A fork on a guided slide is pushed and pulled by the rod of an air cylinder. This joint links the two and must not pass side load to the rod. Distances run from its outer end toward the cylinder.

- The fork is 4.8 mm thick, its middle at 5.5 mm. Its slot is 10.5 mm wide, open at one end, with edges broken by 0.5 mm. It may run 0.2 mm off line sideways.
- The rod has an M5 thread, whose tip stands at 6 mm. An M5 lock nut, 8 mm across flats, jams against the joint at 11 mm.
- The rod may turn in service.
- Screw heads near the retracted joint leave a free circle of 14.9 mm.
- 113 N outward and 85 N inward; blows of about 450 N at the ends.
- Damp storage; 4,000 a year.

Since the rod may turn, the groove for the fork has to be round, and the whole part can be turned from bar. Free-cutting steel suits that and the M5 tapping, and zinc plate covers the damp.

The neck is 10 mm across and 5 mm long. The fork has 0.25 mm free on each side, just over the 0.2 mm asked, and 0.2 mm along the stroke. Root radii of 0.5 mm fit under the fork's broken edges.

A flange of 14 x 3 mm on each side takes the load and fits inside the circle that the screw heads leave. Two flats, 13 mm across, let a spanner hold the joint against the lock nut. With these flats turned to the fork, its two arms bear on only 5.4 mm². A 450 N blow then gives about 83 MPa, which this steel carries. The thread runs right through, and the rod fills 5 mm of it.

The model, in CadQuery:

```python
"""Spool. The fork of the driven slide sits in its neck. Origin: the outer face."""

import cadquery as cq

M5 = 5
SPOOL_D, SPOOL_FLATS, SPOOL_FLANGE = 14, 13, 3
SPOOL_NECK_D, SPOOL_NECK_L, SPOOL_ROOT_R = 10, 5, 0.5
SPOOL_L = 2 * SPOOL_FLANGE + SPOOL_NECK_L
SPOOL_EDGE, SPOOL_SINK_D = 0.3, 5.8

# spanner flats, with their edges broken
flats = (
    cq.Workplane("XY")
    .box(2 * SPOOL_D, SPOOL_FLATS, SPOOL_FLANGE, centered=(True, True, False))
    .edges("|X")
    .chamfer(SPOOL_EDGE)
)
flange = (
    cq.Workplane("XY")
    .circle(SPOOL_D / 2)
    .extrude(SPOOL_FLANGE)
    .edges("%CIRCLE")
    .chamfer(SPOOL_EDGE)
    .intersect(flats)
)

spool = (
    cq.Workplane("XY")
    .workplane(offset=SPOOL_FLANGE)
    .circle(SPOOL_NECK_D / 2)
    .extrude(SPOOL_NECK_L)
    .union(flange)
    .union(flange.translate((0, 0, SPOOL_L - SPOOL_FLANGE)))
    .edges("%CIRCLE")
    .edges(cq.selectors.RadiusNthSelector(0))
    .fillet(SPOOL_ROOT_R)
)
spool = (
    spool.faces(">Z")
    .workplane(origin=(0, 0, SPOOL_L))
    .hole(M5)
    .faces("<Z or >Z")
    .edges("%CIRCLE")
    .edges(cq.selectors.RadiusNthSelector(0))
    .chamfer((SPOOL_SINK_D - M5) / 2)
)

result = spool
```
